Each half of a drone's inverted V-tail needs a front spar. Distances run along the panel from the boom's axis.

The foot on the boom has a blind bore of 12.2 mm from 12 to 32. The apex piece has the same bore from 704 to 736.5. Three ribs between them have 12.2 mm holes. At 716 an M3 screw crosses the apex, square to the panel's face, and must hold the spar there, because the apex comes off for transport. The foot stays on for good.

Air loads reach 60 N, spread over the 672 mm between foot and apex. Assume that the spar carries all of it. Mass this far aft upsets the balance, so keep it light. It lives inside the skins, where some damp gets in. Two per aircraft make 300 a year.

A tube suits a round bore and a weight limit. I use drawn 6061-T6 of 12 mm with a 0.7 mm wall, sawn to 724 mm, so it fills both bores with 0.5 mm to spare. It weighs about 49 g; a solid bar would weigh 220 g.

If the ends turn freely, the moment at the middle is 60 × 0.672 / 8 = 5.0 N m. The section modulus is 66 mm³, so the stress is 76 MPa. If the ends are held stiffly, they see 3.4 N m. The screw's hole takes metal from the most loaded fibres and leaves 41 mm³, which makes 82 MPa. Both are under a third of the alloy's yield stress.

The hole is 3.4 mm, drilled through both walls in a jig, 704 mm from the foot's end. Anodising protects the tube from damp and gives the glue in foot and ribs a sound surface.

CAD program (FreeCAD, mm):

```python
"""Tail spar. Its foot end stands on z = 0, which lies 12 from the boom's axis; z runs toward the apex."""

import FreeCAD as App
import Part
from FreeCAD import Vector

CLEAR = {2.2: 2.5, 2.5: 2.9, 2.9: 3.2, 3: 3.4, 4: 4.5, 5: 5.5, 6: 6.6}  # clearance holes by thread
APEX_SCREWS = 716
TAIL_TUBES, TUBE_WALL, TUBE_FROM, TUBE_TO = ((-46, 12), (-131, 10)), 0.7, 12, 736  # y and diameter

TUBE_HOLES = [Part.makeCylinder(CLEAR[3] / 2, 14, Vector(0, 7, APEX_SCREWS - TUBE_FROM), Vector(0, -1, 0))]


def tail_tube(d):
    length = TUBE_TO - TUBE_FROM
    tube = Part.makeCylinder(d / 2, length)
    tube = tube.cut(Part.makeCylinder(d / 2 - TUBE_WALL, length))
    return tube.cut(TUBE_HOLES)


def make_tail_spar():
    return tail_tube(TAIL_TUBES[0][1])


result = make_tail_spar()
Part.show(result)
```
